This is the right-hand side of a swinging foot cradle. Datum: the pivot axis and the cradle's middle plane; x runs toward the toes, z up the shin.

At the pivot its outer face stands 64.6 mm from the middle and takes a 9.95 mm stub pin, to be welded in. The footplate, 104 mm wide, has its underside at z -88.5, and the cheek must pass outside it and under it. There it meets its opposite number on the middle plane.

Two things stand on it below the plate. A 3 mm keel, 12 mm from the middle, has its lower edge at z -106.5 and 20 mm tabs at x 0 and 65. Two 2 mm cross ribs, at x -4 and 80, have 20 mm tabs centred 38 mm out.

The pivot load is 420 N in any direction square to the axis, and acts on the pin in the middle of its bush, 72 mm from the cradle's middle. A fixed plate's inner face is 68 mm from the middle. 2,000 a year.

The two cheeks and the web under the foot make a U with legs 135 mm high on a base 129 mm wide. In one piece, the first leg would foul an ordinary punch at the second bend. So each cheek is an L with one bend, and the two feet are welded together in the middle.

I use 2 mm S355, laser cut and bent to a 3 mm inside radius. By itself the foot would yield: 420 N acting 60 mm outside the keel is 25 N m, and the 78 mm left beside the keel's slots would see about 485 MPa against a yield of 355. The slots for the ribs let these stiffen it.

The upright is 54 mm wide round the pivot and flares toward the toes, so the foot is 118 mm long and holds both ribs. Slots are 0.2 mm larger than their tabs, which locates the parts for welding. The 10 mm pivot hole is reamed in line with the opposite one.

The part in CadQuery (millimetres):

```python
"""Near cheek."""

import math
import cadquery as cq

SLAB_W = 140
SIDE_T = 2
SIDE_Y = SLAB_W / 2 - SIDE_T
BUSH_BORE = 10
BUSH_T = 1
PIVOT_PLAY = 0.4
COLLAR_T = 2
YOKE_T, YOKE_BEND, YOKE_DEPTH, CHEEK_R, CHEEK_TOE = 2, 3, 108.5, 27, 91
CHEEK_NOSE_Z, CHEEK_NOSE_R, CHEEK_COVE_Z, CHEEK_COVE_R = -87, 10, -36, 6
YOKE_Y = SIDE_Y - BUSH_T - PIVOT_PLAY - COLLAR_T
KEEL_T = 3
FORK_W = 21
TAB_L = 20
TAB_PLAY = 0.2
WEB_TABS = (0, 65)
RIBS = (-4, 80)
RIB_T = 2
RIB_Y = 38


def polar(r, angle, about=(0, 0)):
    return about[0] + r * math.cos(math.radians(angle)), about[1] + r * math.sin(math.radians(angle))


KEEL_Y = FORK_W / 2 + KEEL_T / 2
YOKE_ROOT = YOKE_T + YOKE_BEND - YOKE_DEPTH
YOKE_WHEEL = YOKE_Y - YOKE_T - YOKE_BEND


def cheek_outline(root):
    """The cheek's outline, anticlockwise round its corner radii."""
    nose = (CHEEK_TOE - CHEEK_NOSE_R, CHEEK_NOSE_Z)
    cove = (CHEEK_R + CHEEK_COVE_R, CHEEK_COVE_Z)
    dx, dz = cove[0] - nose[0], cove[1] - nose[1]
    # the straight between nose and cove touches both radii, square to this angle
    lean = math.degrees(math.atan2(dz, dx) + math.asin((CHEEK_NOSE_R + CHEEK_COVE_R) / math.hypot(dx, dz))) - 90
    return (
        cq.Workplane("XZ")
        .moveTo(-CHEEK_R, root)
        .lineTo(CHEEK_TOE, root)
        .lineTo(CHEEK_TOE, CHEEK_NOSE_Z)
        .threePointArc(polar(CHEEK_NOSE_R, lean / 2, nose), polar(CHEEK_NOSE_R, lean, nose))
        .lineTo(*polar(CHEEK_COVE_R, 180 + lean, cove))
        .threePointArc(polar(CHEEK_COVE_R, 180 + lean / 2, cove), (CHEEK_R, CHEEK_COVE_Z))
        .lineTo(CHEEK_R, 0)
        .threePointArc((0, CHEEK_R), (-CHEEK_R, 0))
        .close()
    )


# the bent sheet, running past the top of the cheek
bend = (-YOKE_WHEEL, YOKE_ROOT)
sheet = (
    cq.Workplane("YZ")
    .moveTo(0, -YOKE_DEPTH)
    .lineTo(-YOKE_WHEEL, -YOKE_DEPTH)
    .threePointArc(polar(YOKE_BEND + YOKE_T, 225, bend), (-YOKE_Y, YOKE_ROOT))
    .lineTo(-YOKE_Y, 2 * CHEEK_R)
    .lineTo(YOKE_T - YOKE_Y, 2 * CHEEK_R)
    .lineTo(YOKE_T - YOKE_Y, YOKE_ROOT)
    .threePointArc(polar(YOKE_BEND, 225, bend), (-YOKE_WHEEL, YOKE_T - YOKE_DEPTH))
    .lineTo(0, YOKE_T - YOKE_DEPTH)
    .close()
    .extrude(CHEEK_TOE, both=True)
)

foot = cq.Workplane("XY", origin=(0, 0, -YOKE_DEPTH))
tab_slots = (
    foot.pushPoints([(x, -KEEL_Y) for x in WEB_TABS])
    .rect(TAB_L + TAB_PLAY, KEEL_T + TAB_PLAY)
    .extrude(YOKE_T)
)
rib_slots = (
    foot.pushPoints([(x, -RIB_Y) for x in RIBS])
    .rect(RIB_T + TAB_PLAY, TAB_L + TAB_PLAY)
    .extrude(YOKE_T)
)
bore = cq.Workplane("XZ").circle(BUSH_BORE / 2).extrude(SIDE_Y)  # reamed in line

# the two cheeks' feet meet in the middle and are welded to a yoke
cheek = (
    cheek_outline(-YOKE_DEPTH)
    .extrude(YOKE_Y)
    .intersect(sheet)
    .cut(tab_slots)
    .cut(rib_slots)
    .cut(bore)
)

result = cheek
```
